The second of three serving trays on a restaurant robot stands between two uprights, one in front and one behind. Datum: the top face of the metal carrier on which it lies, and the robot's vertical axis.

- Carrier: M4 threads flush in its top at ±120 mm sideways and ±170 mm fore and aft. It is a ring from 196 to 222 mm radius, with a spine 84 mm wide fore and aft, slotted 44 mm wide, and a band 30 mm wide across; between them it is open.
- Uprights: 95 mm wide, inner faces 230 mm from the axis, corners rounded to 2.5 mm. The tray comes out from between them for washing. The next level is bolted between them, and its end plates reach down to 225 mm over the datum.
- A dark pan below begins 8.8 mm under the datum. The tray must hide the carrier's edge, at 222 mm radius, down to about there.
- Outer radius at most 250 mm.
- Carries 5 kg, including a flat 360 mm platter.
- A litre spilled on it at rest must stay on it.
- Warm plates, wet cloths, knocks.
- 100 a year.

A wide, shallow dish with a turned-down edge is a natural vacuum-formed piece, so I form it in ABS, 2.6 mm thick, and rout the cut-outs. The floor lies on the carrier, which takes the platter's load. Over the carrier's windows the floor bears a small dish itself: the largest circle in a window is 128 mm wide, and 50 N on its middle press 2.6 mm of ABS (2200 MPa) down by 1 to 3 mm, as its edge is held or free.

The rim stands 10.4 mm over the floor. With a floor of about 0.15 m² the tray holds some 1.5 litres. The sides slope and the edges have 5 mm radii, so a cloth reaches everywhere. Outside, a skirt with 5 degrees of draft drops 8 mm below the carrier's top and hides its edge.

The uprights would cut the rim open. So the floor's edge runs straight in front and behind, 209 mm from the axis, and the rim passes inside each upright at full height. The notches behind it start at 229.5 mm and are 96 mm wide, 0.5 mm clear all round. Under the next level the tray comes out sideways, with its front or rear lifted until it leans 23 degrees: it then takes up 455 of the 460 mm between the uprights, and 208 of the 225 mm of height.

Four 4.5 mm holes take M4 screws outside the platter's circle. They need sealing screws.

CAD program (build123d, mm):

```python
"""Middle tray. z = 0 is the skirt's foot, 8 mm under the carrier's top; the uprights stand at both ends of y."""

import math
from build123d import *

BODY_R = 250
TRAY_R, TRAY_H, TRAY_RIM, TRAY_FLOOR_R, TRAY_EDGE = 249, 21, 17, 224, 5
TRAY_WALL, TRAY_DRAFT, TRAY_SEAT = 2.6, 5, 8
TRAY_FLAT, TRAY_BLEND = 209, 80  # the rim runs on unbroken inside each upright
TRAY_SCREWS = (240, 340)
UPRIGHT_W = 95
UPRIGHT_T = 20
UPRIGHT_Y = BODY_R - UPRIGHT_T
NOTCH_GAP, NOTCH_CORNER = 0.5, 3
NOTCH_Y = UPRIGHT_Y - NOTCH_GAP
CLEAR = {2.5: 2.9, 3: 3.4, 4: 4.5, 5: 5.5, 6: 6.6}


def cos(degrees):
    return math.cos(math.radians(degrees))


def tan(degrees):
    return math.tan(math.radians(degrees))


def corners(size, at=(0, 0)):
    """The four corners of a hole pattern."""
    return [(at[0] + i * size[0] / 2, at[1] + j * size[1] / 2) for j in (-1, 1) for i in (-1, 1)]


def turned_section(*points):
    """Half the section of a round piece, as (radius, height) corners."""
    with BuildSketch(Plane.XZ) as section:
        with BuildLine():
            Polyline(*points, close=True)
        make_face()
    return section.sketch


TRAY_FLOOR = TRAY_SEAT + TRAY_WALL
TRAY_SLOPE = math.degrees(math.atan2(TRAY_H - TRAY_FLOOR, TRAY_R - TRAY_RIM - TRAY_FLOOR_R))


def upright_notches(start):
    """Where the uprights pass through trays and pans, from this distance outward."""
    with BuildSketch() as notches:
        with PolarLocations(start + UPRIGHT_T, 2, start_angle=90):
            RectangleRounded(2 * UPRIGHT_T, UPRIGHT_W + 2 * NOTCH_GAP, NOTCH_CORNER)
    return notches.sketch


def tray_body(wall=0, foot=0):
    """All that lies under a tray's face, or so deep behind it, down to this height."""
    top, floor, skirt = TRAY_H - wall, TRAY_FLOOR - wall, TRAY_R - wall / cos(TRAY_DRAFT)
    wider = wall * tan(TRAY_SLOPE / 2)
    with BuildPart() as body:
        revolve(turned_section((0, foot), (skirt - foot * tan(TRAY_DRAFT), foot), (skirt - top * tan(TRAY_DRAFT), top), (0, top)), Axis.Z)
        with BuildSketch(Plane.XY.offset(floor)) as well:
            Circle(TRAY_FLOOR_R + wider)
            Rectangle(2 * TRAY_R, 2 * (TRAY_FLAT + wider), mode=Mode.INTERSECT)
            fillet(well.vertices().filter_by(lambda v: abs(v.Y) > 1), TRAY_BLEND + wider)
        extrude(amount=TRAY_H, taper=TRAY_SLOPE - 90, mode=Mode.SUBTRACT)
        fillet(body.edges().filter_by_position(Axis.Z, floor - 0.1, floor + 0.1), TRAY_EDGE + wall)
        fillet(body.edges().filter_by_position(Axis.Z, top - 0.1, top + 0.1), TRAY_EDGE - wall)
    return body.part


def make_top_tray():
    with BuildPart() as tray:
        add(tray_body())
        add(tray_body(TRAY_WALL, -1), mode=Mode.SUBTRACT)
        with Locations(corners(TRAY_SCREWS)):
            Hole(CLEAR[4] / 2)
    return tray.part


with BuildPart() as tray:
    add(make_top_tray())
    extrude(upright_notches(NOTCH_Y), 2 * TRAY_H, both=True, mode=Mode.SUBTRACT)

result = tray.part
```
